People will tread on the side pods of the ride's pedestal, whose thin plastic skin can't carry them. Please design the support under one pod's top: 1,000 N anywhere on it.

Measure x outward and y rearward from the turning axis. Two steel brackets stand at x 580, y −200 and y 330. Each offers level shoulders from x 536 to 624 at z 230. From their middle a tongue 30 mm wide and 10 mm thick rises to z 254, where the skin's underside lies and its screw comes down.

The skin's flat top has corners at (515, −300), (618, −300), (660, 76), (660, 248), (606, 440) and (526, 440). Stay inside it. Indoor use, 100 pieces a year.

The space between bracket shoulders and skin is 24 mm, so a board of that thickness is trapped without fasteners and supports most of the skin's flat top. Birch plywood suits it: light, flat and cheap to rout.

The span between brackets is 530 mm. A person in the middle gives 1,000 × 0.53 / 4 = 133 N·m. The board is about 105 mm wide there, so its section modulus is 105 × 24² / 6 = 10,080 mm³ and the stress 13 MPa.

The ends are worse. The front one reaches 90 mm past its bracket, so 1,000 N on its edge gives 90 N·m at the slot. The board is 77 mm wide there and the slot takes 38, which leaves 39 × 24² / 6 = 3,740 mm³ and a stress of 24 MPa. Birch plywood bears over 35 MPa along its face grain, so the grain must run lengthwise. Softwood plywood would leave no margin.

The outline follows the pod's top, set in from its edges, with 8 mm corners. Two slots, 38 × 14 mm, drop over the bracket tongues. They leave 2 mm on each flat side for welding error, and they locate the board.

CAD program (CadQuery, mm):

```python
"""Pod board. Birch plywood, its face grain along y, under a side pod's top, on the shoulders of both brackets.

x and y are the ride's. The underside is drawn on z = 0 and lies at the ride's z 230.
"""

import cadquery as cq

DECK_Z = 220
POD_Z = 258

WALL = 4
POD_SCREWS = [(580, -200, POD_Z), (580, 330, POD_Z)]
BEAM = (80, 40, 3)
TABLE_Z, TABLE_T = 142, 10
TABLE_TOP = TABLE_Z + TABLE_T
BEAM_TOP = TABLE_TOP + BEAM[1]
BRACKET_T = 10
PLY_T = DECK_Z - WALL - BEAM_TOP

shape = (
    cq.Workplane("XY")
    .polyline([(534, -290), (602, -290), (644, 76), (644, 244), (596, 418), (542, 418)])
    .close()
    .extrude(PLY_T)
    .edges("|Z")
    .fillet(8)
)

windows = (
    cq.Workplane("XY")
    .pushPoints([(x, y) for x, y, _ in POD_SCREWS])
    .slot2D(24 + BRACKET_T + 4, BRACKET_T + 4)
    .extrude(PLY_T)
)

result = shape.cut(windows)
```
